Solder wire of 0.6 to 1.2 mm comes off a reel up to 55 mm across, down through a sensor with a 2 mm hole, and must be led straight to a pair of feed rollers. This guide screws, with thread locker, into an M5 thread that goes through an 8 mm thick block; from the block's top face, the sensor's underside is 4.5 mm above and the rollers, 14 and 10 mm across, grip the wire 29 mm below, all on one axis. The wire is sometimes run back out by the rollers, so its free end must find the guide from below as well. Flux dust is present, the wire rubs constantly, and 300 guides are wanted each year.

A bore of 1.5 mm passes the thickest wire with 0.3 mm to spare and still keeps the thinnest near the axis.

The wire may leave the sensor anywhere in its 2 mm hole. The top therefore opens in a 3 mm pocket, 2 mm deep, with a shallow cone at its bottom toward the bore; whether every cut end slips in is to be tested. The lower end has a 2.8 mm countersink, which is to catch the wire's end when it is run back. With a nose of only 4 mm it would stand 17 mm above the rollers' grip, where an end that keeps a bend tighter than about 100 mm radius from the reel is more than 1.4 mm off the axis and misses it. The nose is therefore 16 mm long; the countersink stands 5 mm above the grip, between the rollers and over 0.5 mm clear of both, and catches ends with bends down to 10 mm radius, as from a reel's core 20 mm across. Whether it catches those from a slimmer core is to be tested.

The head is 7 mm across and 4 mm high, so 0.5 mm remains below the sensor. It seats on the block, and a 1.5 mm undercut beneath it keeps the thread from holding it off. Below the block the guide goes on as a slim nose for 16 mm.

I turn it from 303 stainless and passivate it. Constant rubbing would wear aluminium sooner, and flux would attack plain steel. All of it is round about one axis, so a bar lathe finishes it. The bore is 25 mm long, 17 times its width, so it takes a long drill that is drawn back often to clear the chips.

CAD program (build123d, mm):

```python
"""Inlet guide."""

from build123d import *

GUIDE_BLOCK_T = 8
GUIDE_MOUTH = 2.8


def turned(*profile):
    """A solid of revolution about z from (diameter, z) points."""
    with BuildPart() as solid:
        with BuildSketch(Plane.XZ):
            Polygon(*[(d / 2, z) for d, z in profile], align=None)
        revolve(axis=Axis.Z)
    return solid.part


def wire_guide(nose, body, *socket):
    """Screws into a guide block from z = 0 downward; socket: (diameter, depth) of its mouth."""
    t = GUIDE_BLOCK_T
    with BuildPart() as guide:
        add(turned((1.5, (GUIDE_MOUTH - 1.5) / 2 - t - nose), (GUIDE_MOUTH, -t - nose), (3.2, -t - nose), (3.2, -t), (4, -t), (5, -t + 0.5), (5, -1.5), (3.8, -1.5), (3.8, 0), (7, 0), (7, body - 0.5), (6, body), *[(d, body - depth) for d, depth in socket]))
    return guide.part


result = wire_guide(16, 4, (3, 0), (3, 2), (1.5, 2.3))  # the nose reaches down between the rollers
```
